Two brackets hang under a housing and hold the pivot of a rocking air cylinder between them. 800 a year, in room air, up to 80 °C. In mm: x from the middle of the unit, y rearward from a shaft axis, d down from the housing's face.
- Foot: two 10-32 x 22.2 screws with 1.2 washers at x 35.4, y −36.3 and 3.3. The housing's threads are 9.8 deep. Stay inside x 43, where a seal runs.
- Pivot: y 18.5, d 90.5. A flanged bush, 12 body, 6 deep, sits against a face at x 31.6. The pivot's journal enters sideways.
- Cylinder: reaches x 29.7 below d 38.
- An air fitting block hangs from an 8-32 screw at y 32.5, d 100.

Each pivot takes 250 N, down and rearward at 27 to 31° from vertical, and 190 N the other way.

The pivot is behind the foot and the push runs down and rearward, so the bracket leans the same way. The thrust then passes close to the post and hardly bends it: about 3 MPa where the post meets the foot, and the front screw carries about 210 N. Screw access and clearance set the shape, and 6061-T6 milled from plate is ample.

The foot is 12.5 mm thick, which leaves 8.5 mm of screw in the housing. The rear screw, 27 mm long with its head, goes in under the lean, where there is 32 mm of height.

Down to 33.3 mm the plate is 9.5 mm thick. Beyond that it is 7.6 mm and stands 1.9 mm clear of the cylinder.

The eye is a closed, reamed ring, since the journal can enter sideways. Its thinnest edge, in front, is 2.0 mm; half the load on it gives 125/(2.0 × 7.6) = 8 MPa. The 8-32 hole is blind, with 10 mm of thread.

The part in FreeCAD (millimetres):

```python
"""Bracket, drawn upside down, standing on its foot: z is the brief's d and y is the brief's y.
x is from the middle of the plate, which sits 35.4 from the middle of the unit."""

import FreeCAD as App
import Part
from FreeCAD import Vector

NO8 = 4.17
NO8_CORE = 3.4
NO10_CLEAR = 5.4
FOOT_T = 9.5
ARM_T = 7.6
THICK_H = 33.3
FOOT_FRONT, FOOT_REAR, FOOT_H, FOOT_R = -42.5, 9.8, 12.5, 1.6
FOOT_HOLES_Y = (-36.3, 3.3)
POST_FRONT, POST_REAR, KNEE_FRONT_H, KNEE_REAR_H, KNEE_R = -30, -3.5, 51.7, 41.7, 8
TIP_FRONT, TIP_REAR, BRACKET_H = 16.5, 38.5, 100
PIVOT_Y, PIVOT_H, TIP_SCREW_Y = 18.5, 90.5, 32.5
TIP_TAP, TIP_DRILL = 10, 12.5  # the tip screws hold the chamber's air fitting blocks, where it has them
PIVOT_BUSH_D = 12

side = [(FOOT_FRONT, 0), (FOOT_REAR, 0), (FOOT_REAR, FOOT_H), (POST_REAR, FOOT_H), (POST_REAR, KNEE_REAR_H),
        (TIP_REAR, KNEE_REAR_H + TIP_REAR - POST_REAR), (TIP_REAR, BRACKET_H), (TIP_FRONT, BRACKET_H),
        (POST_FRONT, KNEE_FRONT_H), (POST_FRONT, FOOT_H), (FOOT_FRONT, FOOT_H)]
profile = Part.makePolygon([Vector(-FOOT_T / 2, y, z) for y, z in side + side[:1]])
bracket = Part.Face(profile).extrude(Vector(FOOT_T, 0, 0))

for corners, radius in ((((POST_FRONT, FOOT_H), (POST_REAR, FOOT_H)), FOOT_R), (((POST_REAR, KNEE_REAR_H),), KNEE_R)):
    edges = [e for e in bracket.Edges
             if any(e.CenterOfMass.distanceToPoint(Vector(0, y, z)) < 0.01 for y, z in corners)]
    bracket = bracket.makeFillet(radius, edges)

cuts = [Part.makeCylinder(PIVOT_BUSH_D / 2, FOOT_T + 2, Vector(-FOOT_T / 2 - 1, PIVOT_Y, PIVOT_H), Vector(1, 0, 0))]
for x in (-1.5 * ARM_T, 0.5 * ARM_T):
    cuts.append(Part.makeBox(ARM_T, BRACKET_H, BRACKET_H, Vector(x, -BRACKET_H / 2, THICK_H)))
for y in FOOT_HOLES_Y:
    cuts.append(Part.makeCylinder(NO10_CLEAR / 2, FOOT_H + 2, Vector(0, y, -1)))
for diameter, depth in ((NO8, TIP_TAP), (NO8_CORE, TIP_DRILL)):
    cuts.append(Part.makeCylinder(diameter / 2, depth + 1, Vector(0, TIP_SCREW_Y, BRACKET_H - depth)))
for tool in cuts:
    bracket = bracket.cut(tool)

result = bracket
Part.show(result)
```
